- Pulled out by hand and padlocked, this part stops anyone fitting the racking crank of a draw-out circuit breaker.
- Positions in mm: x from the crank's axis, y back from the front bar's face, z from the floor. The axis is at z 20.
- To fit, the crank must push a sleeve, Ø19.05, back by 7.8 from y 67.5. It meets the sleeve's front end at y 14; the screw's 8 mm square, which it turns, starts at y 12. A Ø12 lead screw runs on the axis behind y 75.3, and a fixed lug starts at y 88.
- The front bar has an opening, at its narrowest 5.1 wide and 28.4 high, centred at x 48.5, z 19, in a finger recess 8 deep.
- Behind it, a steel wall at y 30 has a slot 5.26 wide, open upward from z 12.8.
- A return spring hooks on a fixed eye at x 48.5, y 95, z 32, and spans 26 at rest.
- Worst load: 250 N of hand force on the sleeve.
- Indoor use; 2000 a year.

The slide has to bring a padlock hole out at the front and, in the same movement, a stop behind the sleeve. An L of 4.76 mm S235 plate does both. It is laser-cut, bent once and blackened.

- **Travel:** pulled 14 mm, the cross arm's face moves from y 81.5 to 67.5 and meets the sleeve. The 8 mm padlock hole then stands 2 mm clear of the front bar's face, but 10 mm clear of the recess's floor.
- **Padlock:** the recess is 50 mm wide, so a shackle can sink into it. On the recess's floor, an 8 mm one lets the slide back by 10 mm, more than the 7.8 that the crank needs. The front bar's designer is therefore asked for a rib on each side of the opening, 4 mm high at z 25, 5 mm long and reaching out to y -2, for the shackle to land on. The crank also has 2 mm of the screw's square before it moves the sleeve at all, so the lead screw's designer is asked to begin the screw at y 18, not 12, with the sleeve left where it is. With a 6 mm shackle the sleeve then gives way by 2 mm, and the crank stops 2 mm short of the square. Fully home, it holds 3.8 mm of it. Without both changes the padlock doesn't keep the crank out.
- **Padlock hole:** it sits high in the front plate, at z 25, to suit those ribs. At the plate's middle, z 19, they would leave fingers only 12 mm of it above them and 12 mm below to pull by. Here they leave 18 mm in one piece.
- **Cross arm:** it ends 6.5 mm from the axis. That clears the lead screw by 0.5 mm and still overlaps the sleeve by 3 mm.
- **Thickness:** 250 N acts about 40 mm from the long arm, which is 14 mm high. That gives 250 × 40.5/(14 × 4.76²/6) = 190 MPa, under the 235 MPa yield. Plate of 3 mm would bend.
- **Rest position:** the front plate reaches down to z 5, below the wall's slot, so its shoulder stops on the wall.
- **Spring:** a raised ear holds its hook at z 32, level with the fixed eye.

The part in CadQuery (millimetres):

```python
"""Padlock slide."""

import cadquery as cq

T5 = 4.76
BASE_FRONT = 30
BAR_RECESS = 8
PADLOCK_X, PADLOCK_TRAVEL = 48.5, 14
SCREW_Z = 20
SLEEVE_BACK = 67.5
ROCKER_END = -6.5
PADLOCK_EYE = (69, 32)

side, back = PADLOCK_X + T5 / 2, SLEEVE_BACK + PADLOCK_TRAVEL + T5
inner = cq.Workplane("YZ", origin=(side - T5, 0, 0))

# Bent strip
strip = (
    cq.Workplane("XY", origin=(0, 0, SCREW_Z - 7))
    .polyline([
        (side, BASE_FRONT - 1),
        (side, back),
        (-ROCKER_END, back),
        (-ROCKER_END, back - T5),
        (side - T5, back - T5),
        (side - T5, BASE_FRONT - 1),
    ])
    .close()
    .extrude(14)
    .edges(">X and >Y")
    .fillet(2 * T5)
    .edges(cq.selectors.NearestToPointSelector((side - T5, back - T5, SCREW_Z)))
    .fillet(T5)
)

# Front plate
plate = (
    inner.center(BASE_FRONT / 2, SCREW_Z - 1)
    .rect(BASE_FRONT, 28)
    .extrude(T5)
    .edges("|X")
    .fillet(1)
)

# Ear for the return spring's hook
lug = (
    inner.center(PADLOCK_EYE[0], (PADLOCK_EYE[1] + SCREW_Z) / 2)
    .slot2D(PADLOCK_EYE[1] - SCREW_Z + 10, 10, 90)
    .extrude(T5)
)

# The padlock's hole sits high, so that the front bar's ribs beside it leave room for fingers
bar_hole = inner.moveTo(BAR_RECESS, SCREW_Z + 5).circle(8 / 2).extrude(T5)
eye_hole = inner.moveTo(*PADLOCK_EYE).circle(3 / 2).extrude(T5)

result = strip.union(plate).union(lug).cut(bar_hole).cut(eye_hole)
```
